- Closes the underside of an outdoor positioner's hollow foot, which holds wiring and fuses. Yearly need: 2,000.
- Datum: the mounting plane under the foot, and the foot's centre.
- It is clamped on twelve cast lands, 6 mm across, with M4 threads. Their tips lie 4.7 mm above the mounting plane, at X = ±63.5 with Y = 0 and ±46, and at Y = ±63.5 with X = 0 and ±46.
- A foam gasket fills the 1.3 mm between lid and seat, round an opening 128.7 mm across.
- Nothing may reach below the mounting plane, screw heads included; M4 button heads are 2.2 mm high.
- Room: a cast block begins 70.5 mm from the centre on one side, and posts 20 mm across stand at X, Y = ±74.5.
- Water jets, -35 to +65 °C.

Height decides the thickness. Of the 4.7 mm below the lands, a button head takes 2.2, so a 2 mm sheet leaves 0.5 mm before the coat. A 3 mm sheet would push the heads past the mounting plane.

I make it from 5052 aluminium, which suits the weather, laser cut flat and powder coated. It needs no bends, since the lands support its edge at most 46 mm apart.

The outline is 139 mm across, which overlaps the opening by about 5 mm on each side for the gasket and stays 1 mm off the cast block. The corners are cut by 10 mm and rounded at 12 mm, which keeps them clear of the posts. The twelve holes are 4.5 mm, so each land still bears on a ring of metal from 4.5 to 6 mm. That contact, and not the foam, takes the screws' clamp.

CAD program (CadQuery, mm):

```python
"""Bottom lid. z = 0 is its underside, 2.7 mm above the mounting plane; x and y start at the foot's centre."""

import cadquery as cq

LID, LID_T, LID_CORNER = 139, 2, 10
LID_ROW, LID_PITCH = 63.5, 46
LID_SCREWS = [p for a in (-LID_ROW, LID_ROW) for b in (-LID_PITCH, 0, LID_PITCH) for p in ((a, b), (b, a))]

result = (
    cq.Workplane("XY")
    .box(LID, LID, LID_T, centered=(True, True, False))
    .edges("|Z")
    .chamfer(LID_CORNER)
    .edges("|Z")
    .fillet(12)
    .faces(">Z")
    .workplane()
    .pushPoints(LID_SCREWS)
    .hole(4.5)
)
```
